At each end of a linear carriage, the guide balls must turn round from the loaded row into a return hole. This part does that, and spreads the grease. Datum: the carriage's end face; heights over the rail's underside.

- 4 mm balls, height 16.5, from x = ±20.3 to x = ±13.3, about inner guides 6 mm long.
- A 12 mm screw at height 22, with a wiper round it: a 15.3 mm sleeve, and an 18 mm flange 2.5 mm thick with a flat on top.
- Two buffers with 6 mm feet at x = ±12.5, height 19, each pushing with 1,200 N.
- A seal plate covers the outside; its M2.5 screws pass at x = ±17, height 23, into the carriage.
- M4 grease port at x = 11, height 27; grease must reach both turns and the nut. The nipple fills the port and ends 0.4 mm inside the carriage, in a pocket with a 5.5 mm mouth; a groove along the top of the wiper's sleeve leads on to the nut.
- A 0.6 mm wire hooks into each side.
- A 0.5 mm side shield runs along each flank, from x = ±19.75 outward, between heights 21.6 and 29.
- Balls must stay in with the seal off.
- Channel 42 mm wide, load face at 33, depth up to 10 mm. 20,000 a year.

So many pockets in one small block call for moulding, and acetal runs quietly against steel balls. The inner face lies on the parting, so all pockets draw straight out to one side or the other.

The cap is 8 mm deep. The ball turn has a radius of 3.5 mm and a 4.4 mm bore, so it goes 5.7 mm in and leaves at least 1.5 mm behind it. A rounded nose reaches into each rail groove and scoops the balls out.

Two M2 screws of its own, sunk 5 mm under the seal, and two pins hold the cap, so the balls stay in when the seal comes off. A buffer's foot presses with 1,200 / 28 = 43 MPa. It lies partly over the ball turn, so a crash test must prove the wall there.

Grease goes from the port to one well and round the wiper to a second. From each well a throttle, 0.8 by 0.4 mm, feeds one turn, so neither takes the other's share.

The model, in FreeCAD:

```python
"""End cap. x across, y the height over the rail's underside, z outward from the carriage's end face."""

import math
import FreeCAD as App
import Part
from FreeCAD import Vector

SIDES = (-1, 1)
LEAD_IN = 0.3
AXIS_Z = 22
ROW_X = 20.3
ROW_Z = 16.5
TURN_R, TURN_BORE = 3.5, 4.4
TURN_X = ROW_X - TURN_R
GUIDE_R, GUIDE_L, GUIDE_SEAT_PLAY = 2.1, 6, 0.05
GATE_ROOM, GATE_ROOM_R = 0.7, 1.4  # beyond a moulding's gate, for its vestige
WIRE_X = 22.85
WIRE_BEND_R = 0.9
WIRE_TIP_X = 18
WIRE_HOOK = 2.5
FLANK_W = 39.4
BODY_BOTTOM = 12
BAND_Z = 29.5
STRIP_Z = 32
CAP_T, CAP_W, CAP_BORE, NOSE_R = 8, 40.6, 15.6, 1.8
DRAFT, CORE_DRAFT = 0.6, 1
CAP_CLEAR = 2.9
CAP_HOLES = [(s * 17, 23) for s in SIDES]
FIX_CLEAR = 2.4
FIX_SINK_D, FIX_SINK = 4.3, 5
FIX_HOLES = [(s * 16.5, 28.5) for s in SIDES]
PIN_D, PIN_L, PIN_PLAY = 2, 2, 0.15
CAP_PINS = [(s * 8.6, 14.4) for s in SIDES]
GREASE_X, GREASE_Z, GREASE_M = 11, 27, 4
GREASE_WAY_W = 1.2
GREASE_WAY_DEPTH = 2.5
GREASE_RING_D = 17.8  # leads round the wiper to the other side
THROTTLE_W, THROTTLE_DEPTH = 0.8, 0.4  # one to each ball turn, so that both get their share
WELL_X, WELL_D, WELL_DEPTH = 12, 4, 4.5  # grease wells
CORE_DEPTH = 6
OUTER_CORES = [(-GREASE_X, GREASE_Z, 4), *[(x, z, 2.8) for x, z in CAP_PINS]]  # x, height, diameter
WIRE_SLOT_W = 0.9
WIRE_SLOT_DEPTH = 0.8
WIPER_D, WIPER_FLAT, WIPER_SEAT, WIPER_PLAY = 18, 8.2, 2.6, 0.1  # the flat clocks its tooth to the nut
BUFFER_FLANGE_D, BUFFER_FLANGE_T, BUFFER_PRESS = 6, 1.2, 0.1
BUFFERS = [(s * 12.5, 19) for s in SIDES]
UP, DOWN = Vector(0, 0, 1), Vector(0, 0, -1)


def both_sides(half):
    """A closed outline from its half on +x."""
    return [*half, *[Vector(-p.x, p.y, p.z) for p in reversed(half)]]


def outline(*steps):
    """A closed wire from point to point; a pair of points is an arc's middle and end."""
    edges = []
    start = steps[0]
    for step in [*steps[1:], steps[0]]:
        if isinstance(step, tuple):
            middle, end = step
            edges.append(Part.Arc(start, middle, end).toShape())
        else:
            end = step
            edges.append(Part.LineSegment(start, end).toShape())
        start = end
    return Part.Wire(edges)


def lean(height, angle):
    return height * math.tan(math.radians(angle))


def cored(d, depth, mouth, direction=DOWN):
    """A moulded or cast hole from its mouth, with its draft."""
    return Part.makeCone(d / 2, d / 2 - lean(depth, CORE_DRAFT), depth, mouth, direction)


def locating_pin():
    """Down from z = 0, with a lead-in."""
    pin = (PIN_D - PIN_PLAY) / 2
    profile = outline(
        Vector(0, 0, 0),
        Vector(pin, 0, 0),
        Vector(pin, 0, LEAD_IN - PIN_L),
        Vector(pin - LEAD_IN, 0, -PIN_L),
        Vector(0, 0, -PIN_L),
    )
    return Part.Face(profile).revolve(Vector(0, 0, 0), UP, 360)


def body_outline(z):
    inset = lean(z, DRAFT)
    flank, band = FLANK_W / 2 - inset, CAP_W / 2 - inset
    return outline(*both_sides([
        Vector(flank, BODY_BOTTOM + inset, z),
        Vector(flank, BAND_Z + inset, z),
        Vector(band, BAND_Z + inset, z),
        Vector(band, STRIP_Z - inset, z),
    ]))


def nose_outline(z):
    r = NOSE_R - lean(z, DRAFT)
    return outline(
        Vector(ROW_X, ROW_Z - r, z),
        (Vector(ROW_X + r, ROW_Z, z), Vector(ROW_X, ROW_Z + r, z)),
        Vector(-ROW_X, ROW_Z + r, z),
        (Vector(-ROW_X - r, ROW_Z, z), Vector(-ROW_X, ROW_Z - r, z)),
    )


def cap_blank():
    """The cap's drafted outline, with a nose in each raceway that scoops the balls out."""
    body = Part.makeLoft([body_outline(0), body_outline(CAP_T)], True, True)
    noses = Part.makeLoft([nose_outline(0), nose_outline(CAP_T)], True, True)
    return body.fuse(noses).removeSplitter()


def ball_turns():
    """The room of both ball turns, each with a seat for its inner guide that clears the guide's gate at either end."""
    bore = TURN_BORE / 2
    seat_r, seat = GUIDE_R + GUIDE_SEAT_PLAY, GUIDE_L / 2 + GUIDE_SEAT_PLAY
    gate = GUIDE_L / 2 + GATE_ROOM
    profile = outline(
        Vector(0, -gate, 0),
        Vector(GATE_ROOM_R, -gate, 0),
        Vector(GATE_ROOM_R, -seat, 0),
        Vector(seat_r, -seat, 0),
        Vector(seat_r, -bore, 0),
        Vector(TURN_R, -bore, 0),
        (Vector(TURN_R + bore, 0, 0), Vector(TURN_R, bore, 0)),
        Vector(seat_r, bore, 0),
        Vector(seat_r, seat, 0),
        Vector(GATE_ROOM_R, seat, 0),
        Vector(GATE_ROOM_R, gate, 0),
        Vector(0, gate, 0),
    )
    turn = Part.Face(profile).revolve(Vector(0, 0, 0), Vector(0, 1, 0), 360)
    return [turn.translated(Vector(side * TURN_X, ROW_Z, 0)) for side in SIDES]


def grease_ways():
    """From the port to its well, round the wiper both ways to the other well, and from each through a throttle to its ball turn."""
    ring = Part.makeCylinder(GREASE_RING_D / 2, GREASE_WAY_DEPTH, Vector(0, AXIS_Z, 0))
    ways = [
        Part.makeBox(2 * WELL_X, GREASE_WAY_W, GREASE_WAY_DEPTH, Vector(-WELL_X, AXIS_Z - GREASE_WAY_W / 2, 0)),
        Part.makeBox(GREASE_WAY_W, GREASE_Z - AXIS_Z, GREASE_WAY_DEPTH, Vector(GREASE_X - GREASE_WAY_W / 2, AXIS_Z, 0)),
    ]
    for s in SIDES:
        ways.append(Part.makeBox(THROTTLE_W, AXIS_Z - ROW_Z, THROTTLE_DEPTH, Vector(s * WELL_X - THROTTLE_W / 2, ROW_Z, 0)))
        ways.append(cored(WELL_D, WELL_DEPTH, Vector(s * WELL_X, AXIS_Z, 0), UP))
    return ring.multiFuse(ways).removeSplitter()


def wiper_flange(play):
    """Round, with a flat on top."""
    r = (WIPER_D + play) / 2
    flange = Part.makeCylinder(r, WIPER_SEAT)
    return flange.cut(Part.makeBox(2 * r, r, WIPER_SEAT, Vector(-r, WIPER_FLAT + play / 2, 0)))


def wire_slot():
    """The slot for the hook of the wire on +x, open at the cap's side."""
    z = CAP_T - WIRE_SLOT_DEPTH
    half = WIRE_SLOT_W / 2
    bend_x, bend_y = WIRE_TIP_X + WIRE_BEND_R, ROW_Z - WIRE_BEND_R
    tip_y = ROW_Z - WIRE_HOOK
    outer, inner = WIRE_BEND_R + half, WIRE_BEND_R - half
    c = math.sqrt(0.5)
    profile = outline(
        Vector(WIRE_X, ROW_Z + half, z),
        Vector(bend_x, ROW_Z + half, z),
        (Vector(bend_x - c * outer, bend_y + c * outer, z), Vector(WIRE_TIP_X - half, bend_y, z)),
        Vector(WIRE_TIP_X - half, tip_y, z),
        (Vector(WIRE_TIP_X, tip_y - half, z), Vector(WIRE_TIP_X + half, tip_y, z)),
        Vector(WIRE_TIP_X + half, bend_y, z),
        (Vector(bend_x - c * inner, bend_y + c * inner, z), Vector(bend_x, ROW_Z - half, z)),
        Vector(WIRE_X, ROW_Z - half, z),
    )
    return Part.Face(profile).extrude(Vector(0, 0, WIRE_SLOT_DEPTH))


cap = cap_blank()
for x, z in CAP_PINS:
    cap = cap.fuse(locating_pin().translated(Vector(x, z, 0)))

# Pockets in the inner face: ball turns, the wiper's bore, grease ways
for turn in ball_turns():
    cap = cap.cut(turn)
cap = cap.cut(cored(CAP_BORE, CAP_T, Vector(0, AXIS_Z, 0), UP))
cap = cap.cut(grease_ways())

# Pockets in the outer face: wiper, buffers, the wires' hooks, cores, screws
cap = cap.cut(wiper_flange(WIPER_PLAY).translated(Vector(0, AXIS_Z, CAP_T - WIPER_SEAT)))
for x, z in BUFFERS:
    cap = cap.cut(Part.makeCylinder((BUFFER_FLANGE_D - BUFFER_PRESS) / 2, BUFFER_FLANGE_T, Vector(x, z, CAP_T - BUFFER_FLANGE_T)))
hook = wire_slot()
cap = cap.cut(hook)
cap = cap.cut(hook.mirror(Vector(0, 0, 0), Vector(1, 0, 0)))
for x, z, d in OUTER_CORES:
    cap = cap.cut(cored(d, CORE_DEPTH, Vector(x, z, CAP_T)))
for x, z in FIX_HOLES:
    cap = cap.cut(cored(FIX_SINK_D, FIX_SINK, Vector(x, z, CAP_T)))
    cap = cap.cut(Part.makeCylinder(FIX_CLEAR / 2, CAP_T, Vector(x, z, 0)))
for x, z in CAP_HOLES:
    cap = cap.cut(Part.makeCylinder(CAP_CLEAR / 2, CAP_T, Vector(x, z, 0)))
cap = cap.cut(Part.makeCylinder(GREASE_M / 2, CAP_T, Vector(GREASE_X, GREASE_Z, 0)))

result = cap.removeSplitter()
Part.show(result)
```
